Lower half of a small swivelling wheel turret; it closes the carrier above and keeps the wheelset in. Datum: the axle's centre on the swivel axis, x along the axle, mm. The floor is at z -9.
- Carrier: 31.5 in diameter, 17.5 wide between the wheels over a length of 20, walls 1.3, joint at z 0.
- Two spring arms, 6 wide, reach down to z -5.45. Their barbs point outwards to y ±9.6, upper faces at z -4.25.
- Axle: 2 in diameter, rocks ±2° about x -1.6.
- Gear on the axle: radius 6.7, x -5 to -2.75; its hub, of radius 2, ends at x -7.2. Its teeth have 0.2 of room towards +x, and meshing pushes it towards -x.
- Axle bearing: x -2.6 to 0.3, 0.1 from the gear's hub.
- When the robot is lifted, the wheelset (under 10 g) hangs in this part.
- Dusty floors; 200,000 a year.

The gear decides the shape: at radius 6.7 it reaches almost to the floor. I keep the cap shallow, 5.5 mm deep, and bulge it only round the gear. The bulge has a radius of 7.9 with a 0.9 mm wall, which leaves 0.3 to the gear and 1.1 to the floor. When the robot is lifted, the axle can drop 0.36 in its slots, so the gear comes to rest in the bulge; at under 10 g it only rubs there lightly.

It is moulded in acetal, since the axle rubs in it. Side slots 2.15 wide guide the axle fore and aft, and their ends, 1.36 from the centre, stop its rocking at 2°.

There are no screws. The carrier's arms snap under two bars inside, and windows of 7 x 3.6 mm in the floor let the two mould halves meet there. They also let a tool reach the barbs. Lips 1.5 mm high at front and rear centre the cap in the carrier.

A rib at x 0.5 stands 0.2 behind the axle's bearing and keeps it from sliding along the axle; the push of the meshing goes through the gear's hub into the side wall, 0.25 away. Against pushes of the gear towards +x the rib comes 0.1 too late: with the 0.1 between bearing and hub, the gear would have to shift 0.3 to reach it, but its teeth touch bottom after 0.2. A face at x 0.35 would stop the gear after 0.15, but only while the axle is level. The teeth mesh at the gear's top, 6.7 above the rib's, so rocking by 2° brings them up to 0.23 closer, and they would still touch bottom. I have therefore asked the carrier's designer for a stop on either side of the mesh, at y ±3.7 to ±5.2, from the carrier's ceiling down to z 4. Its face is at x -2.7, 0.05 from the tips of the teeth, and its edges are rounded by 0.2, so that no tooth catches on them: at 2° the teeth then come at most 0.05 + 2.7 x 0.035 = 0.14 closer. The cap ends at z 1.5, clear of the stops. Until the carrier has them, the teeth can touch bottom. How the tips rub on the stops needs testing.

The model, in build123d:

```python
"""Turret cap."""

from math import radians, tan
from build123d import *

DRAFT, RIB_DRAFT = 1, 0.6
RIB = 1.2
PIN_D = 2
RUN_D = 2.15
CARRIER_D, CARRIER_W, CARRIER_NOTCH = 31.5, 17.5, 20
WINDOW_Y, WINDOW_L, WINDOW_W = 8.4, 7, 3.6
CAP_DEPTH, BULGE_R, BULGE_X, BULGE_W = 5.5, 7.9, -4.9, 6.8
TURRET_WALL = 1.3
ROCKER_X = (-2.6, 0.3)
ROCKER_TILT = 2
EDGE_X = -1.6
ARM_Y = 8.9
CROWN_TIP_X = -2.75
CROWN_BACK_X = -5
UP = (Align.CENTER, Align.CENTER, Align.MIN)
DOWN = (Align.CENTER, Align.CENTER, Align.MAX)
CUT, KEEP = Mode.SUBTRACT, Mode.INTERSECT


def level(z):
    return Plane.XY.offset(z)


def lean(height, angle=DRAFT):
    """How far a drafted wall leans over that height."""
    return height * tan(radians(angle))


def drafted(height, angle=RIB_DRAFT, mode=Mode.ADD, sketch=None):
    """Extrudes the last sketch up or down; its walls lean in by the draft angle."""
    solids = []
    for solid in extrude(sketch, amount=height, dir=(0, 0, 1), mode=Mode.PRIVATE).solids():
        box = solid.bounding_box()
        start = Plane((0, 0, box.min.Z if height > 0 else box.max.Z), z_dir=(0, 0, height))
        solids.append(solid.draft([f for f in solid.faces() if abs(f.normal_at().Z) < 0.01], start, angle))
    return add(solids, mode=mode)


def span(x0, x1, width, radius=0, y=0, mode=Mode.ADD):
    """A rectangle from x0 to x1, centred on y."""
    shape = RectangleRounded(x1 - x0, width, radius, mode=Mode.PRIVATE) if radius else Rectangle(x1 - x0, width, mode=Mode.PRIVATE)
    add(Pos((x0 + x1) / 2, y) * shape, mode=mode)


def turret_outline():
    with BuildSketch() as outline:
        Circle(CARRIER_D / 2)
        with GridLocations(CARRIER_W + CARRIER_D, 0, 2, 1):
            Rectangle(CARRIER_D, CARRIER_NOTCH, mode=CUT)
        fillet([v for v in outline.vertices() if CARRIER_W / 2 + 1 < abs(v.X) < CARRIER_D / 2 - 1], 0.6)
    return outline.sketch


def turret_room(play=0):
    with BuildSketch() as room:
        Circle(CARRIER_D / 2 - TURRET_WALL - play)
        Rectangle(CARRIER_W - 2 * (TURRET_WALL + play), CARRIER_D, mode=KEEP)
    return room.sketch


def axle_slot():
    """The walls guide the axle fore and aft, and the slots' ends stop its rocking."""
    with BuildPart() as slot:
        with BuildSketch(Plane.YZ):
            SlotOverall(PIN_D + 2 * lean(CARRIER_W / 2 - EDGE_X, ROCKER_TILT), RUN_D, rotation=90)
        extrude(amount=CARRIER_W / 2 + 1, both=True)
    return slot.part


floor = TURRET_WALL - CAP_DEPTH
with BuildPart() as cap:
    drafted(-CAP_DEPTH, sketch=turret_outline())
    with BuildPart() as bulge:  # over the crown gear
        with Locations((BULGE_X, 0, 0)):
            Cylinder(BULGE_R, BULGE_W, rotation=(0, 90, 0))
        fillet(bulge.edges().filter_by(GeomType.CIRCLE), 1.8)
        split(bisect_by=level(floor), keep=Keep.BOTTOM)
    drafted(floor, mode=CUT, sketch=turret_room())
    with BuildPart(mode=CUT) as hollow:
        with Locations(((CROWN_TIP_X + CROWN_BACK_X) / 2 - 0.25, 0, 0)):
            Cylinder(BULGE_R - 0.9, CROWN_TIP_X - CROWN_BACK_X + 1.5, rotation=(0, 90, 0))
        fillet(hollow.edges().filter_by(GeomType.CIRCLE), 0.6)
        split(bisect_by=level(floor), keep=Keep.BOTTOM)
    with BuildPart():  # lips that centre it in the carrier
        with BuildSketch(level(floor)):
            add(turret_room(-0.3))
        extrude(amount=-floor)
        with BuildSketch():
            add(turret_room(0.1))
        drafted(1.5, 5)
        with BuildSketch(level(1.5)):
            Circle(CARRIER_D / 2 - TURRET_WALL - RIB)
        drafted(floor - 1.5, mode=CUT)
    with BuildSketch(level(floor)):  # rib that keeps the axle's bearing from sliding along the axle
        span(ROCKER_X[1] + 0.2, ROCKER_X[1] + 0.2 + RIB, 6)
    drafted(-floor)
    with Locations((0, 0, floor)), GridLocations(0, 2 * (ARM_Y + 0.1 + RIB), 1, 2):  # bars that the barbs catch under
        Box(WINDOW_L + 2.4, 2 * RIB, TURRET_WALL, align=UP)
    with Locations((0, 0, floor)), GridLocations(0, 2 * WINDOW_Y, 1, 2):
        Box(WINDOW_L, WINDOW_W, TURRET_WALL, align=DOWN, mode=CUT)
    add(axle_slot(), mode=CUT)

result = cap.part
```
